A 6 mm temperature sensor stands in a closed 8 mm tube that hangs in a sterile culture, and it must be exchangeable without opening the sterile space. This fitting carries the tube, joined to it for good, under a 16 mm thick lid with a plain 10 mm hole, bevelled to 10.8 mm below, and it must not turn while it is fastened. At its top the sensor is held by a soft ring, tapering from 7.6 to 6.9 mm over 1.5 mm, under an M10 x 1 cap that grips 9 mm. Expect 0.5 bar, steam at 121 °C and 300 pieces a year.

The sterile border runs through the tube's weld and the seal in the lid. The soft ring above only holds the sensor, so loosening it opens nothing.

The fitting is turned from 13 mm hexagon bar in 316L (1.4435). Below the lid the bar's section is kept as a 3 mm collar, so a 13 mm spanner can hold it while the nut above is tightened. A socket in the collar, 8.1 mm wide and 2 mm deep, centres and squares the tube for welding.

The shank carries an O-ring 8.5 x 1, squeezed 25% in the 10 mm hole. An M10 x 1 thread takes the nut and, higher up, the cap; it ends 38 mm above the lid's underside.

The sensor passes a 6.2 mm bore. The top 3 mm widen to 7.6 mm at the ring's taper, which leaves 1.5 mm for wedging.

CAD program (build123d, mm):

```python
"""Well gland."""

from math import cos, radians, sin, sqrt
from build123d import *

LID_T = 16
SMALL_D = 10  # ports for 6 mm fittings
COLLAR_D, COLLAR_T, PLAY = 13, 3, 0.05
SMALL_RING = 8.5
SMALL_RING_Z = 3.15
SMALL_GROOVE = 1.5
PIPE_SOCKET = 2
SOCKET_PLAY = 0.1
GLAND_TOP, WELL_TOP, GLAND_BORE = 32, 38, 6.2
CAP_AF = 13
CONE_WALL = 0.8
CONE_SEAT = 3
PIPE_D = 8


def polar(r, angle):
    return r * cos(radians(angle)), r * sin(radians(angle))


def turned(*points, mode=Mode.ADD):
    """Revolves an outline of (diameter, z) points about the z axis."""
    corners = [(d / 2, 0, z) for d, z in dict.fromkeys(points)]
    revolve(Face(Wire.make_polygon(corners)), Axis.Z, mode=mode)


def step(d, z0, z1, low=0, high=0):
    """A diameter from z0 to z1, with chamfers at its low and high end."""
    turned((0, z0), (d - 2 * low, z0), (d, z0 + low), (d, z1 - high), (d - 2 * high, z1), (0, z1))


def bore(d, z0, z1, low=0, high=0):
    """A bore from z0 to z1, with chamfers at its mouths."""
    turned((0, z0), (d + 2 * low, z0), (d, z0 + low), (d, z1 - high), (d + 2 * high, z1), (0, z1), mode=Mode.SUBTRACT)


def hexagon(af, z0, z1):
    """A length of hexagon bar with its corners turned off at both ends."""
    with BuildPart() as bar:
        extrude(Face(Wire.make_polygon([(*polar(af / sqrt(3), a), z0) for a in range(0, 360, 60)])), z1 - z0)
        turned((0, z0), (af - 0.4, z0), (af + 2.6, z0 + 0.9), (af + 2.6, z1 - 0.9), (af - 0.4, z1), (0, z1), mode=Mode.INTERSECT)
    return bar.part


def groove(root, z0, z1):
    turned((root, z0), (2 * root, z0), (2 * root, z1), (root, z1), mode=Mode.SUBTRACT)


def small_adapter(top):
    """Collar, sealed shank and M10 x 1 thread; it enters the lid from below."""
    step(COLLAR_D, -COLLAR_T, 0, low=0.4)
    step(SMALL_D - PLAY, 0, LID_T - 1)
    step(SMALL_D, LID_T - 1, top, high=0.6)
    groove(SMALL_RING, SMALL_RING_Z - SMALL_GROOVE / 2, SMALL_RING_Z + SMALL_GROOVE / 2)
    groove(8.6, LID_T - 3, LID_T - 1)


def tube_socket(d=PIPE_D, depth=PIPE_SOCKET):
    bore(d + SOCKET_PLAY, -COLLAR_T, depth - COLLAR_T)


def cone_seat(d, top):
    turned((0, top - CONE_SEAT), (d, top - CONE_SEAT), (d - 0.2 + 2 * CONE_WALL, top), (0, top), mode=Mode.SUBTRACT)


def make_gland(top=GLAND_TOP):
    with BuildPart() as gland:
        small_adapter(top)
        bore(GLAND_BORE, -COLLAR_T, top)
        cone_seat(GLAND_BORE, top)
    return gland.part


with BuildPart() as gland:
    add(make_gland(WELL_TOP))
    bore(2 * COLLAR_D, -COLLAR_T, 0)
    add(hexagon(CAP_AF, -COLLAR_T, 0))
    bore(GLAND_BORE, -COLLAR_T, 0)
    tube_socket()

result = gland.part
```
